This part holds a worm in mesh with its wheel, in the aiming drive of a fire monitor. We need 600 a year.

Datum: wheel axis z, mid-plane z = 0. The worm lies along x at y = −62.
- Wheel: radius 54.7, 12 wide.
- Worm: radius 10.8 at most. Its bearings are 19 × 6 at x = −33 to −27, free to float, and 28 × 10 at x = 32 to 42, which takes 1,700 N of thrust both ways. Worm and bearings go in from the motor's end.
- Motor plate: against x = 54, with a 27.96 mm pilot 3 long and two 5.5 mm holes at y = −35.5, z = ±9.
- Mounting plate: at z = −17, with 6.6 mm holes at (43, −44) and (−44, −43), and places for 4 mm dowels at (±18, −74.5).
- A coupling screw at x = 47.5 must be reached from +z.

The mesh runs in grease.

Both bearings must share one line, so I mill the housing from a 6061 block and bore everything from the motor's end: 28 mm for the thrust bearing, 24 for the worm, 19 for the floating bearing. The worm, 21.6 across, passes through with its bearings on.

The thrust bearing sits between the step at x = 32 and a circlip groove at x = 42, which hold it both ways. The 28 mm bore continues to the end face and centres the motor plate.

The block is 34 mm thick, which leaves 3 mm beside the largest bore. A scallop of radius 55.5 clears the wheel by 0.8 mm and opens the worm's bore to it; a 16 mm high window lengthens that opening.

The M6 threads sit at both ends of the scallop, 87 mm apart. Two pressed dowels fix the mesh, so the screws only clamp. A 6 mm hole reaches the coupling screw.

CAD program (OpenSCAD, mm):

```openscad
// Worm housing.

$fn = 96;
eps = 0.01;

TAP_DRILL = [[3, 2.5], [4, 3.3], [5, 4.2], [6, 5], [8, 6.8], [10, 8.5]];
DOWEL_PRESS = 0.02;

CENTRES = 62;
// bore, outside, width: a floating 698-2RS, and a double-row 3902-2RS for the thrust of 1,700 N
FRONT_BEARING = [8, 19, 6];
REAR_BEARING = [15, 28, 10];
REAR_SEAT = 32;
COUPLING_SCREW = 47.5;
WORM_CLIP = [7.15, REAR_SEAT + REAR_BEARING[2], REAR_SEAT + REAR_BEARING[2] + 1.1];  // DIN 471, 15 x 1
HOUSING_HALF = 17;
HOUSING_FRONT = -34;
HOUSING_REAR = 54;
HOUSING_BACK = -79;
SCALLOP_R = 55.5;
WORM_ROOM = [24, -25];
// x, y, corner radius
HOUSING = [
    [HOUSING_REAR, HOUSING_BACK, 2],
    [HOUSING_REAR, -29, 2],
    [0, -29, 0],
    [0, -35, 0],
    [-51, -35, 3],
    [-51, -50, 3],
    [HOUSING_FRONT, -50, 8.5],
    [HOUSING_FRONT, HOUSING_BACK, 6]
];
HOUSING_BOLTS = [[43, -44], [-44, -43]];
HOUSING_DOWELS = [[18, -74.5], [-18, -74.5]];
HOUSING_DOWEL = [4, 7];  // in the plate the first dowel has a hole, the second a slot along the worm
HOUSING_THROUGH = HOUSING_REAR - HOUSING_FRONT + 9;
HOUSING_THREAD = 12;
PLATE_THREAD = [16, 18];
MESH_WINDOW = [32, 25];
MESH_WINDOW_Y = -44.5;
MESH_WINDOW_HIGH = 16;
HOUSING_CLIP = [14.7, WORM_CLIP[1], WORM_CLIP[1] + 1.3];  // groove of DIN 472, 28 x 1.2, for a ring without lugs: the shaft clip's lugs pass it by 1.5
KEY_HOLE = 6;
MOTOR_PLATE_BOLTS = [[9, -26.5], [-9, -26.5]];

module from_above(points, z) {
    for (p = points) translate([p[0], p[1], z]) children();
}

module from_below(points, z) {
    for (p = points) translate([p[0], p[1], z]) rotate([180, 0, 0]) children();
}

// in the drive, whose z is the wheel's axis
module worm_axis(z = 0) {
    translate([0, -CENTRES, 0]) rotate([0, -90, 180]) translate([0, 0, z]) children();
}

function xy(p) = [p[0], p[1]];
function unit(v) = v / norm(v);

// arc in a square corner p, from the side of a to the side of b
function rounded(p, a, b, r, steps = 24) =
    r == 0 ? [p] :
    let (u = unit(a - p), v = unit(b - p))
    [for (i = [0 : steps])
        let (t = 90 * i / steps)
        p + r * (u * (1 - sin(t)) + v * (1 - cos(t)))];

module outline(corners) {
    n = len(corners);
    polygon([
        for (i = [0 : n - 1])
            each rounded(xy(corners[i]), xy(corners[(i + n - 1) % n]), xy(corners[(i + 1) % n]), corners[i][2])
    ]);
}

// down from the origin
module hole(d, depth) {
    translate([0, 0, -depth]) cylinder(d = d, h = depth + eps);
}

module lead_in(d, size = 0.5) {
    translate([0, 0, -size - 0.5])
        cylinder(r1 = d / 2 - 0.5, r2 = d / 2 + size + eps, h = size + 0.5 + eps);
}

module tapped(thread, depth, drilled) {
    hole(thread, depth);
    hole(lookup(thread, TAP_DRILL), drilled);
}

module housing_outline() {
    difference() {
        outline(HOUSING);
        circle(SCALLOP_R, $fn = 288);
    }
}

difference() {
    linear_extrude(2 * HOUSING_HALF, center = true) housing_outline();

    // bores along the worm
    worm_axis(HOUSING_REAR) {
        hole(FRONT_BEARING[1], HOUSING_THROUGH);
        hole(WORM_ROOM[0], HOUSING_REAR - WORM_ROOM[1]);
        hole(REAR_BEARING[1], HOUSING_REAR - REAR_SEAT);
        lead_in(REAR_BEARING[1]);
    }

    // mesh window
    linear_extrude(MESH_WINDOW_HIGH, center = true)
        hull()
            for (side = [-1, 1])
                translate([side * MESH_WINDOW[0] / 2, MESH_WINDOW_Y]) circle(d = MESH_WINDOW[1]);

    // clip groove
    worm_axis(HOUSING_CLIP[1])
        cylinder(r = HOUSING_CLIP[0], h = HOUSING_CLIP[2] - HOUSING_CLIP[1]);

    worm_axis()
        from_above(MOTOR_PLATE_BOLTS, HOUSING_REAR)
            tapped(5, PLATE_THREAD[0], PLATE_THREAD[1]);

    translate([COUPLING_SCREW, -CENTRES, HOUSING_HALF]) hole(KEY_HOLE, HOUSING_HALF);

    from_below(HOUSING_BOLTS, -HOUSING_HALF)
        tapped(6, HOUSING_THREAD, 2 * HOUSING_HALF + eps);

    from_below(HOUSING_DOWELS, -HOUSING_HALF)
        hole(HOUSING_DOWEL[0] - DOWEL_PRESS, HOUSING_DOWEL[1]);
}
```
